- Bearing seat and end stop for the latch of an oven's door, inside the door's 1.5 mm steel skin.
- Datum: the skin's inner face and the spindle's axis. The skin has a Ø10.6 hole there.
- A plain bush, 12 mm outside and 20 mm long, carries the Ø10 spindle.
- The latch's hook turns with the spindle, 21.5 to 26.5 mm from the skin. Spring washers, Ø16 and 1 mm high as fitted, lie under it and need a flat seat.
- The hook turns 90°. It must be stopped straight below the axis, by faces 4 mm to the left and right of it. The hook's hub fills a radius of 8.2 mm.
- Load: 50 N at the handle, 108 mm from the axis, either turning it or pulling it away from the door: 5.4 N m.
- Room on the skin: 28 mm from the axis to the window glass.
- With the door shut, the keeper on the oven's frame stands in the hook. Its Ø14 head is centred 20 mm straight above the axis and reaches to 18 mm from the skin.
- One a door, 1,200 a year.

A 1.5 mm skin can't hold a spindle straight by itself. The boss gives it a Ø12 bore, 20.5 mm deep, for the full length of the bush. A pull of 5.4 N m on the handle then loads the bush's ends with about 5,400 / 20 = 270 N. The bush can't escape to the front, as the skin's hole is only Ø10.6.

A flange, Ø44 × 2 mm, spreads that moment over the skin. Its ring is 10 mm wide round the Ø24 body, which leaves room for spot welds. The body can't be much thicker: it clears the keeper's head by 20 - 7 - 12 = 1 mm.

The body's end is the seat of the spring washers, 1 mm below the hook. From it rises a lug, 8 mm wide and 5 mm high, which overlaps the hook by 4 mm. It begins 8.6 mm from the axis and so clears hub and washers. At a radius of 10 mm it takes 540 N, and its root bears 540 × 3 / 32 = 51 MPa, far below the steel's yield.

Mild steel welds well to the door. The boss is turned from bar, and only the lug needs milling.

The model, in FreeCAD:

```python
"""Latch boss. Spot-welded inside the door; it holds the spindle's bush, and its lug stops the hook"""

import FreeCAD as App
import Part
from FreeCAD import Vector

DOOR_Y = -48
DOOR_T = 1.5
SKIN_Y = DOOR_Y + DOOR_T
WAVE_T = 0.2
WAVE_H = 0.8
HOOK_Y = -25
LATCH_BOSS_D, LATCH_FLANGE, LATCH_BUSH = 24, (44, 2), (12, 20)
LATCH_BOSS_L = HOOK_Y - WAVE_H - WAVE_T - SKIN_Y
STOP_W, STOP_FROM, STOP_H = 8, 8.6, 5  # lug that ends the handle's turn

boss = Part.makeCylinder(LATCH_FLANGE[0] / 2, LATCH_FLANGE[1])
boss = boss.fuse(Part.makeCylinder(LATCH_BOSS_D / 2, LATCH_BOSS_L))

bore = Part.makeCylinder(LATCH_BUSH[0] / 2, LATCH_BOSS_L)
countersink = Part.makeCone(LATCH_BUSH[0] / 2, LATCH_BUSH[0] / 2 + 0.5, 0.5, Vector(0, 0, LATCH_BOSS_L - 0.5))
boss = boss.cut(bore).cut(countersink)

lug = Part.makeCylinder(LATCH_BOSS_D / 2, STOP_H, Vector(0, 0, LATCH_BOSS_L))
lug = lug.common(Part.makeBox(STOP_W, STOP_W, STOP_H, Vector(-STOP_W / 2, -STOP_FROM - STOP_W, LATCH_BOSS_L)))
boss = boss.fuse(lug).removeSplitter()

result = boss
Part.show(result)
```
